An air gripper, built 600 times a year, needs a label for its type name on the flat anodised top of its head, where grease and wiping cloths will reach it. That face is 52 mm wide and 25 mm long, and lies 3 mm below the housing's top face; two round pin recesses, 7 mm across, sit 43 mm apart, 8 mm from the step, and must stay open so that the pins can be driven out.

The pin recesses set the width: 43 − 7 = 36 mm is free between them. A label 30 mm wide leaves 3 mm on each side, so a pin can be driven out without tearing it. Its height of 13.5 mm fits easily on the 25 mm face.

Self-adhesive polyester film stands up to grease and wiping. At 0.2 mm thick it stays far below the housing's top face, so it can't touch a plate laid across that face. The 2 mm corner radii give a cloth no sharp corner to lift.

A laser cuts the outline from sheet. At 600 a year that saves a cutting die, and the outline can change with the type name.

CAD program (FreeCAD, mm):

```python
"""Label."""

import FreeCAD as App
import Part
from FreeCAD import Vector

LABEL_W = 30
LABEL_H = 13.5
LABEL_T = 0.2
LABEL_R = 2

label = Part.makeBox(LABEL_W, LABEL_H, LABEL_T, Vector(-LABEL_W / 2, -LABEL_H / 2, 0))
corners = [e for e in label.Edges if abs(e.CenterOfMass.z - LABEL_T / 2) < 1e-6]
label = label.makeFillet(LABEL_R, corners)

result = label
Part.show(result)
```
